- Shows the tilt of a small rotary table from 0 to 90°, to be read to 2°.
- Datum: the tilt axis, with the table level.
- Seat: the rim of a fixed ear, 14.5 mm wide. It is a vertical face 34 mm behind the axis, then a quarter circle of radius 34, then a flat 34 mm above the axis, running forwards.
- Two M4 pan screws, heads 8 mm across: one on the flat, 10 mm ahead of the axis; one on the vertical face, 17.5 mm below it.
- Pointer: passes beside the rim's inner edge. Its tip is 36 mm from the axis, 19° below horizontal at zero tilt, and turns with the table.
- The mill's table lies 25 mm below the axis.
- Cutting oil, chips, wiping with rags.
- 2,000 a year.

Marks cut straight into the ear would tie a fine job to a heavy casting, so the scale is a separate strip of 0.76 mm aluminium. It is laser cut, rolled to the 34 mm seat and then scored.

The strip is 12 mm wide and sits inside the ear's width. Both screw holes, 4.5 mm, lie in the straight ends, clear of the bend. The foot stops 2 mm above the mill's table.

Marks start at the inner edge, beside the pointer. They are 4 mm long for each degree, 5 mm for the odd fives and 6.5 mm for the tens. On the curve they are about 0.6 mm apart. Because the pointer starts 19° low, the first marks fall on the vertical face; there they are spaced by the height of the pointer's tip, not by equal steps. The scores are 0.18 mm deep, so wiping does not remove them. One 60° point cuts them all from a single direction.

CAD program (build123d, mm):

```python
"""Scale. Lies about the pivot, with z along it."""

from math import cos, radians, sin
from build123d import *

PIVOT_Z = 25
EAR_R = 34
SHEET_T = 0.76
SCALE_W = 12
SCALE_FRONT = -15
SCALE_FOOT = 2
SCALE_SCREW_X, SCALE_SCREW_Z = -10, 7.5
POINTER_TIP_R = 36
POINTER_LAG = 19
SCALE_TICKS = [(4, [a for a in range(90) if a % 5]), (5, range(5, 90, 10)), (6.5, range(0, 91, 10))]
SCORE_DEPTH, SCORE_FROM = 0.18, 40  # a 60 degree point scores all ticks from one direction
CLEAR = {3: 3.4, 4: 4.5, 5: 5.5, 6: 6.6}  # ISO 273 medium


def polar(r, angle):
    return r * cos(radians(angle)), r * sin(radians(angle))


def nearest(sketch, *points):
    return [sketch.vertices().sort_by_distance(p)[0] for p in points]


def scale_tick(tilt):
    """The root of the tick that the pointer shows at this tilt."""
    angle, r = tilt - POINTER_LAG, EAR_R + SHEET_T - SCORE_DEPTH
    return polar(r, angle) if angle > 0 else (r, polar(POINTER_TIP_R, angle)[1])


r, foot = EAR_R + SHEET_T, SCALE_FOOT - PIVOT_Z
with BuildPart() as strip:
    with BuildSketch() as bent:
        Polygon((EAR_R, foot), (r, foot), (r, r), (SCALE_FRONT, r), (SCALE_FRONT, EAR_R), (EAR_R, EAR_R), align=None)
        fillet(nearest(bent, (EAR_R, EAR_R)), EAR_R)
        fillet(nearest(bent, (r, r)), r)
    extrude(amount=SCALE_W / 2, both=True)
    with Locations(Plane((SCALE_SCREW_X, r, 0), z_dir=(0, 1, 0)), Plane((r, SCALE_SCREW_Z - PIVOT_Z, 0), z_dir=(1, 0, 0))):
        Hole(CLEAR[4] / 2, 2 * SHEET_T)
    for length, tilts in SCALE_TICKS:
        with BuildSketch(Plane.XY.offset(-SCALE_W / 2)):
            with Locations(*map(scale_tick, tilts)):
                Polygon((0, 0), polar(1, SCORE_FROM - 30), polar(1, SCORE_FROM + 30), align=None)
        extrude(amount=length, mode=Mode.SUBTRACT)

result = strip.part
```
